- First gear of a small servo's train, fixed to the motor's shaft; 200,000 a year.
- Datum: top of the deck, on the motor's axis, z up.
- Shaft: 1.0 mm, tip at z 2.3. From z 0.3 to 2.1 it has 14 sharp ribs, 1.06 mm over their crests. The pinion goes on from above.
- Mating wheel: 29 teeth, module 0.3, 20 degrees, profile shift −0.55, centre 5.4 mm away, z 0.5 to 1.3.
- Another wheel reaches to 0.6 mm from the axis at z 3.4. Screw heads leave a radius of 2.3 mm.
- Torque up to 1.1 mN m, at up to 30,000 rpm unloaded.

Centres of 5.4 mm at module 0.3 make 36 teeth together, so this pinion has 7. So few would be undercut: 7 teeth need a shift of about 0.59. I shift them out by 0.55, which leaves only a trace of undercut, matches the wheel's −0.55 and keeps the centres. The tips would come out sharp, so 0.09 mm comes off the diameter, leaving 2.94 mm.

It is turned from brass rod and hobbed; C360 cuts freely and is soft enough for the ribs to bite. The bore is drilled to 1.0 mm and held to H9. Even at 1.025 mm the ribs bite by 0.035 mm on the diameter. Between bore and tooth roots 0.34 mm of brass remains.

A length of 2.1 mm, from z 0.2 to the shaft's tip, covers all the ribs and the whole wheel. A 0.05 mm countersink below starts it on the shaft.

The model, in build123d:

```python
"""Motor pinion. Its underside lies on z = 0 here, which is z 0.2 in the brief."""

import math
from build123d import *

MODULE = 0.3
PRESSURE_ANGLE, SHIFT, BACKLASH = 20, 0.55, 0.015  # pinions are shifted out and wheels in; the backlash comes off each tooth
MOTOR_PINION = 7
PINION_3 = 8
TIP_RELIEF = 0.09  # off each pinion's diameter, for a land at the tips
MOTOR_PINION_L = 2.1
STUB_STEP = 0.22
STUB_PRESS = 0.01
LEAD_IN, BORE_LEAD_IN = 0.1, 0.05
MOTOR_SHAFT_D = 1.0


def shift_of(teeth):
    return SHIFT if teeth <= PINION_3 else -SHIFT


def tip_d(teeth):
    return MODULE * (teeth + 2 + 2 * shift_of(teeth)) - (TIP_RELIEF if teeth <= PINION_3 else 0)


def seat_d(teeth):
    """Over a pinion's topped teeth, in its wheel."""
    return round(tip_d(teeth) - 2 * STUB_STEP, 1)


def gear_outline(teeth, play=0.0):
    """Involute teeth, with one of them on +x; play thickens each flank."""
    alpha, shift, outside = math.radians(PRESSURE_ANGLE), shift_of(teeth), tip_d(teeth)
    base, root, beyond = MODULE * teeth / 2 * math.cos(alpha), MODULE * (teeth / 2 - 1.25 + shift), outside / 2 + 0.01
    half_tooth = (math.pi / 2 + 2 * shift * math.tan(alpha) + (2 * play - BACKLASH) / MODULE) / teeth + math.tan(alpha) - alpha

    def flank(r, side):
        roll = math.acos(min(base / r, 1))
        angle = side * (math.pi / teeth - half_tooth + math.tan(roll) - roll)
        return r * math.cos(angle), r * math.sin(angle)

    foot = max(base, root)
    radii = [foot + (beyond - foot) * (k / 4) ** 1.5 for k in range(5)]
    with BuildSketch() as gap:
        with BuildLine():
            for side in (1, -1):
                Spline(*[flank(r, side) for r in radii])
                if root < base:
                    Line(flank(root, side), flank(base, side))
            ThreePointArc(flank(root, 1), (root, 0), flank(root, -1))
            ThreePointArc(flank(beyond, 1), (beyond, 0), flank(beyond, -1))
        make_face()
    with BuildSketch() as outline:
        Circle(outside / 2)
        with PolarLocations(0, teeth, start_angle=180 / teeth):
            add(gap.sketch, mode=Mode.SUBTRACT)
    return outline.sketch


teeth = MOTOR_PINION
length = MOTOR_PINION_L
bore = MOTOR_SHAFT_D
seat_l = 0.0

with BuildPart() as part:
    extrude(gear_outline(teeth), length)
    if seat_l:
        stub = (seat_d(teeth) + STUB_PRESS) / 2
        with BuildSketch(Plane.XZ):
            Polygon((stub - LEAD_IN, 0), (tip_d(teeth), 0), (tip_d(teeth), seat_l), (stub, seat_l), (stub, LEAD_IN), align=None)
        revolve(axis=Axis.Z, mode=Mode.SUBTRACT)
    with Locations(Rot(X=180)):
        CounterSinkHole(bore / 2, bore / 2 + BORE_LEAD_IN, length, 90)

result = part.part
```
